This nut turns the twist of a hand-operated M10 screw into clamping force on a pipe. It lies in a window of an aluminium clamp body.

- Thread M10 × 1.5. The stainless screw's axis is 14.5 mm above the body's base.
- The window is 39 mm wide and 10.2 mm long along the screw, and open through the body's full height of 22 mm. Its four corners are rounded to a radius of 3.2 mm.
- Behind the window, on the side that takes the thrust, is a recess 22 mm wide, centred on the screw. The nut must bridge it.
- A flat plastic guide slides below the nut, with its top 3.3 mm above the base. It moves with the screw, and for the last 19 mm of the 58 mm travel toward the pipe its end has passed the nut. Below it lies the plate that the body stands on.
- Thrust is 4,000 N when someone pulls too hard.
- The nut must not turn with the screw, nor seize on it when wet.

We need nine a year.

Stainless on stainless would gall, so the nut is phosphor bronze, milled from flat bar and tapped.

It is a plain block, 32 mm wide, 18.5 high and 10 thick. The width laps the recess by 5 mm on each side, which leaves 2 × 5 × 18.5 = 185 mm² to carry the thrust: 22 MPa at 4,000 N. Ten millimetres of thickness give 6.7 turns of thread.

The nut needs no fixing. It lies loose, with 0.3 mm to spare at each side when it is pressed back and 1.1 mm when it is midway, before it meets the window's rounded corners, so it finds its own line on the screw. The hole is off centre, 11 mm from the lower edge and 7.5 from the upper. That puts the lower edge 0.2 mm above the plastic guide, and when the screw tries to turn the nut, this long edge meets the guide and stops it.

For this the guide must lie under the nut over the whole travel, and the guide in the brief is too short: its end has passed the nut for the last 19 mm. There the nut could turn about 7°, until it meets the window's rounded corners. One of its lower corners would then hang 1.5 mm below the guide's top, and block the guide on its way back. So the guide's designer is asked to make it 30 mm longer at its end away from the pipe, and the clamps must not be made before it is. At full travel it then lies under the whole nut and reaches 1 mm beyond; with the screw backed right off, it stands 36 mm out behind the body, still 22 mm short of the screw's handle. The nut is drawn for this longer guide. The model below shows only the nut.

The part in build123d (millimetres):

```python
"""Clamp nut. Lies loose in the body's window; its lower edge on the plastic guide keeps it from turning.
z runs along the screw's axis and x points up from it, so the body's base is at x = -14.5."""

import math
from build123d import *

CLAMP_H = 22
CLAMP_AXIS_Z = 14.5
NUT_T = 10
NUT_W = 32
FOOT_LIFT = 0.3
GUIDE_T = 3
GUIDE_TOP = FOOT_LIFT + GUIDE_T
PITCHES = {2: 0.4, 2.5: 0.45, 3: 0.5, 4: 0.7, 5: 0.8, 6: 1, 8: 1.25, 10: 1.5}
POINT = math.tan(math.radians(31))
PX = (1, 0, 0)
PY = (0, 1, 0)
PZ = (0, 0, 1)
MZ = (0, 0, -1)
CUT = Mode.SUBTRACT
HOLES = []  # every hole made so far, for the drilling programs


def aim(at, way):
    """A place whose z points along way."""
    return Plane(at, z_dir=way).location


def outline(plane, corners):
    """A sketch through corners (u, v) or (u, v, radius)."""
    with BuildSketch(plane) as shape:
        Polygon(*[c[:2] for c in corners], align=None)
        for c in corners:
            if len(c) > 2 and c[2]:
                fillet(shape.vertices().sort_by_distance((c[0], c[1], 0))[0], c[2])
    return shape.sketch


def rect(u0, u1, v0, v1, r=0):
    return [(u0, v0, r), (u1, v0, r), (u1, v1, r), (u0, v1, r)]


def prism(axis, low, high, corners, mode=Mode.ADD):
    """Extrudes corners along an axis; they are (y, z) for X, (x, z) for Y and (x, y) for Z."""
    plane, way = {"X": (Plane.YZ.offset(low), PX), "Y": (Plane.XZ.offset(-low), PY), "Z": (Plane.XY.offset(low), PZ)}[axis]
    extrude(outline(plane, corners), amount=high - low, dir=way, mode=mode)


def turned(points, mode=Mode.ADD):
    """Revolves points (diameter, z) about z."""
    revolve(outline(Plane.XZ, [(d / 2, *rest) for d, *rest in points]), Axis.Z, mode=mode)


def hole(steps, way, places, **data):
    """Cuts a hole of steps (diameter, depth) along way at each place."""
    with BuildPart() as cutter:
        turned([(0, 0), *steps])
    add([aim(at, way) * cutter.part for at in places], mode=CUT)
    HOLES.extend(dict(data, at=tuple(at), way=tuple(way), mouth=steps[0][0]) for at in places)


def tapped(m, depth, way, *places, through=False, pitch=None):
    pitch = pitch or PITCHES[m]
    core, drill_depth = round(m - pitch, 2), depth + 2 * pitch
    end = [(0, depth + 0.01)] if through else [(core, depth), (core, drill_depth), (0, drill_depth + POINT * core / 2)]
    hole([(m, 0), (m, depth + 0.01 * through), *end], way, places, kind="tap", d=m, pitch=pitch, depth=depth, through=through)


with BuildPart() as nut:
    prism("Z", 0, NUT_T, rect(GUIDE_TOP + 0.2 - CLAMP_AXIS_Z, CLAMP_H - CLAMP_AXIS_Z, -NUT_W / 2, NUT_W / 2, 1))
    tapped(10, NUT_T, MZ, (0, 0, NUT_T), through=True)

result = nut.part
```
